- Purpose: to run from the cage of an underwater vehicle out to its side rail and keep coral off the thrusters.
- Datum: the vehicle's centre, x outward, y toward the near end. Everything lies at one level.
- Inner neighbour: an upright tube, 25 mm outside diameter, axis at x 165, y 580.
- Outer neighbour: a side rail, 25 mm outside and 2 mm wall, running fore and aft at x 635. The two axes meet at y 280. A second guard rail closes the far end of the side rail.
- The front pair each carry a lamp clamp bored 25 mm, at x 425.
- Load: 260 N fore and aft at the outer corner, when the vehicle drives into something.
- Sea water, 20 m. Four a year.

From the upright to the corner is √(470² + 300²) = 558 mm, swept back 32.5°. Lamp clamp and side rail both call for 25 mm tube, and a 2 mm wall makes the mitred ends match.

Alone, the rail would be a cantilever: 260 N has 219 N square to it, and 545 mm away that gives 119 N m, or 155 MPa. That is too much for welded 6061, which yields near 110 MPa. The side rail passes half of the push to the guard rail at its other end, so each sees about 77 MPa. The corner must therefore be a full-strength weld.

For that, the outer end is mitred at 28.7°, half the turn between the two rails, and the tubes meet on equal ovals. The inner end is notched to the upright's 12.5 mm radius and sawn 6.5 mm short of its axis, which keeps the lips from thinning to nothing.

The part in build123d (millimetres):

```python
"""Guard rail. The origin is on the upright's axis, not at the vehicle's centre: x runs along the rail to the corner, z along the upright, and the side rail turns off toward +y."""

from math import atan2, cos, degrees, hypot, radians, sin
from build123d import *

TUBE_D = 25
TUBE_WALL = 2
TUBE_R = TUBE_D / 2
NOTCH_TRIM = 6.5  # a notched tube is sawn this far short of the axis that it meets
CAGE_X = 165
CAGE_Y = 580
GUARD_X, GUARD_Y = 635, 280
RAIL_L = hypot(GUARD_X - CAGE_X, CAGE_Y - GUARD_Y)
RAIL_SWEEP = degrees(atan2(CAGE_Y - GUARD_Y, GUARD_X - CAGE_X))
MITRE = (90 - RAIL_SWEEP) / 2
UP = (0, 0, 1)


def tube_stock(x0, x1):
    with BuildSketch(Plane.YZ.offset(x0)) as section:
        Circle(TUBE_R)
        Circle(TUBE_R - TUBE_WALL, mode=Mode.SUBTRACT)
    extrude(section.sketch, x1 - x0)


def notch(at, along):
    with Locations(Plane(at, z_dir=along)):
        Cylinder(TUBE_R, 4 * TUBE_D, rotation=(0, 0, 17), mode=Mode.SUBTRACT)


with BuildPart() as part:
    tube_stock(NOTCH_TRIM, RAIL_L + TUBE_D)
    notch((0, 0, 0), UP)
    split(bisect_by=Plane((RAIL_L, 0, 0), z_dir=(cos(radians(MITRE)), sin(radians(MITRE)), 0)), keep=Keep.BOTTOM)

result = part.part
```
